We need the left side of a gluing robot's base, 300 a year. It holds one column of the bridge. Datum: outer face x 0 (x inward), deck's top z 0, y back from the machine's middle. It runs from y -190 to 243.5 and down to the floor at z -111.7.

- Column, outside: M6 bolts at y 116 and 154, 4 mm dowels at y 103, all at z -30 and -85.
- Deck, 7.94 thick, edge at x 24.2: M4 screws from below at x 32, y -170, -40, 90, 220; dowel at (32, 103).
- Floor: M4 at x 12, y -160, -35, 90, 215.
- Both ends: M5 at x 14, z -30 and -85.
- Leads pass into the column through a 22 x 16 grommet at y 135, z -58.

If the head crashes, the column takes 280 N sideways, 286 above the deck. Customers also want to clamp accessories along the top with M5 slot nuts.

The crash load sets the section. It makes 280 x (286 + 57.5) = 96 N m at the column's joint, and bolt rows 55 mm apart turn that into 1.75 kN, about 0.9 kN for each upper bolt. Sheet would need backing there. A hollow 6063-T6 extrusion, 24 mm wide, can have metal just where the bolts go: two webs, 10 mm thick, at z -30 and -85.

The same webs take the column's M6 threads, 15 deep, its dowels, and the M5 threads in both ends. Between them the skins are 4 mm, and the cable opening falls in the middle chamber, clear of both webs.

The die also gives a ledge, 14 wide and 4 thick, on which the deck lies flush with the top, an 8 mm bottom for the floor's threads, and a T-slot with a 5.2 mm mouth for the accessories. Milling is left with the window and holes.

CAD program (build123d, mm):

```python
"""Left wall."""

from build123d import *

UP = (0, 0, 1)
DOWN = (0, 0, -1)
RIGHT = (1, 0, 0)
FORE = (0, -1, 0)
AFT = (0, 1, 0)
CUT = Mode.SUBTRACT
G18, G14 = 9.728, 13.157
PITCH = {2: 0.4, 3: 0.5, 4: 0.7, 5: 0.8, 6: 1, 8: 1.25, G18: 0.907, G14: 1.337}
CLEAR = {3: 3.4, 4: 4.5, 5: 5.5, 6: 6.6, 8: 9}
DOWEL_HOLE = 3.98
DOWEL_SEAT = 4.02
DOWEL_SLOT = 5.5
PLATE = 7.94
TRAY_T = 2.28
DECK_Z = 130
FOOT_H = 16
LOW = FOOT_H + TRAY_T - DECK_Z
DECK_FRONT = -190
DECK_REAR = 243.5
SIDE_W = 24
SKIN = 4
T_SLOT = 12  # from the outer face; takes M5 slot nuts
SIDE_WEBS, WEB, SIDE_PORT = (-30, -85), 10, 14
LEDGE_W, LEDGE_T = 14, 4
DECK_SCREW_IN, DECK_SCREWS_Y, DOWEL_Y = 32, (-170, -40, 90, 220), 103
FLOOR_SCREW_IN, FLOOR_SCREWS_Y = 12, (-160, -35, 90, 215)
GROMMET_CUT = (22, 16)
CABLE_WINDOW_Y = 135
CABLE_WINDOW_Z = -58
COLUMN_PORTS = (116, 154)


def frame(origin, x_dir, z_dir):
    return Location(Plane(origin, x_dir, z_dir))


def on(way, level, points):
    """Places on a face at that level which looks along way; points are the two other coordinates, in the order x, y, z."""
    k = [abs(w) for w in way].index(1)
    return [frame((*p[:k], level, *p[k:]), AFT if k == 0 else RIGHT, way) for p in points]


def drilled(places, d, depth):
    with Locations(*places):
        Cylinder(d / 2, depth, align=(Align.CENTER, Align.CENTER, Align.MAX), mode=CUT)


def tapped(places, m, depth):
    """A blind thread, with its tap drill three pitches deeper."""
    drilled(places, m, depth)
    drilled(places, round(m - PITCH[m], 1), depth + 3 * PITCH[m])


def slotted(place, length, width, depth):
    """Along the place's x."""
    extrude(place * pads(length, width, width / 2), amount=-depth, mode=CUT)


def outline(*corners):
    """A closed sketch through corners (u, v) or (u, v, radius)."""
    with BuildSketch() as sketch:
        Polygon(*[c[:2] for c in corners], align=None)
        for u, v, radius in (c for c in corners if len(c) == 3):
            fillet(sketch.vertices().sort_by_distance((u, v, 0))[0], radius)
    return sketch.sketch


def pads(width, height, radius, points=((0, 0),)):
    with BuildSketch() as sketch:
        with Locations(*points):
            if not radius:
                Rectangle(width, height)
            elif 2 * radius < min(width, height):
                RectangleRounded(width, height, radius)
            else:
                SlotOverall(max(width, height), min(width, height), rotation=90 * (height > width))
    return sketch.sketch


def prism(axis, sketch, start, end, mode=Mode.ADD):
    """Extrudes a sketch along x, y or z; the sketch's u and v are the two other axes."""
    plane, way = {"x": (Plane.YZ, RIGHT), "y": (Plane.XZ, AFT), "z": (Plane.XY, UP)}[axis]
    extrude(Pos(Vector(way) * min(start, end)) * (plane * sketch), amount=abs(end - start), dir=way, mode=mode)


def side_wall_section(side):
    """side: 1 on the right, -1 on the left; u = 0 is the outer face."""
    corners = [(0, LOW, 1), (0, -2), (2, 0), (T_SLOT - 2.6, 0), (T_SLOT - 2.6, -2), (T_SLOT - 5, -2), (T_SLOT - 5, -6, 1), (T_SLOT + 5, -6, 1), (T_SLOT + 5, -2),
               (T_SLOT + 2.6, -2), (T_SLOT + 2.6, 0), (SIDE_W, 0), (SIDE_W, -PLATE), (SIDE_W + LEDGE_W, -PLATE, 1), (SIDE_W + LEDGE_W, -PLATE - LEDGE_T, 1),
               (SIDE_W, -PLATE - LEDGE_T, 2), (SIDE_W, LOW, 1)]
    levels = [-10, *[z + k * WEB / 2 for z in SIDE_WEBS for k in (1, -1)], LOW + 8]
    with BuildSketch() as section:
        add(outline(*[(-side * c[0], *c[1:]) for c in corners]))
        for top, low in zip(levels[::2], levels[1::2]):
            add(pads(SIDE_W - 2 * SKIN, top - low, 3, [(-side * SIDE_W / 2, (top + low) / 2)]), mode=CUT)
    return section.sketch


COLUMN_BOLTS, COLUMN_DOWELS = [(y, z) for y in COLUMN_PORTS for z in SIDE_WEBS], [(DOWEL_Y, z) for z in SIDE_WEBS]
side = -1

ports = [(-side * SIDE_PORT, z) for z in SIDE_WEBS]
with BuildPart() as wall:
    prism("y", side_wall_section(side), DECK_FRONT, DECK_REAR)
    tapped(on(FORE, DECK_FRONT, ports) + on(AFT, DECK_REAR, ports), 5, 12)
    tapped(on((side, 0, 0), 0, COLUMN_BOLTS), 6, 15)
    drilled(on(DOWN, -PLATE - LEDGE_T, [(-side * DECK_SCREW_IN, y) for y in DECK_SCREWS_Y]), CLEAR[4], LEDGE_T)
    drilled(on(DOWN, LOW, [(-side * FLOOR_SCREW_IN, y) for y in FLOOR_SCREWS_Y]), 4, 8)
    drilled(on((side, 0, 0), 0, COLUMN_DOWELS), DOWEL_HOLE, 6)
    if side < 0:
        prism("x", pads(*GROMMET_CUT, 3.5, [(CABLE_WINDOW_Y, CABLE_WINDOW_Z)]), 0, SIDE_W, CUT)
        drilled([Pos(DECK_SCREW_IN, DOWEL_Y, -PLATE)], DOWEL_SEAT, LEDGE_T)
    else:
        slotted(Pos(-DECK_SCREW_IN, DOWEL_Y, -PLATE), DOWEL_SLOT, DOWEL_SEAT, LEDGE_T)

result = wall.part
```
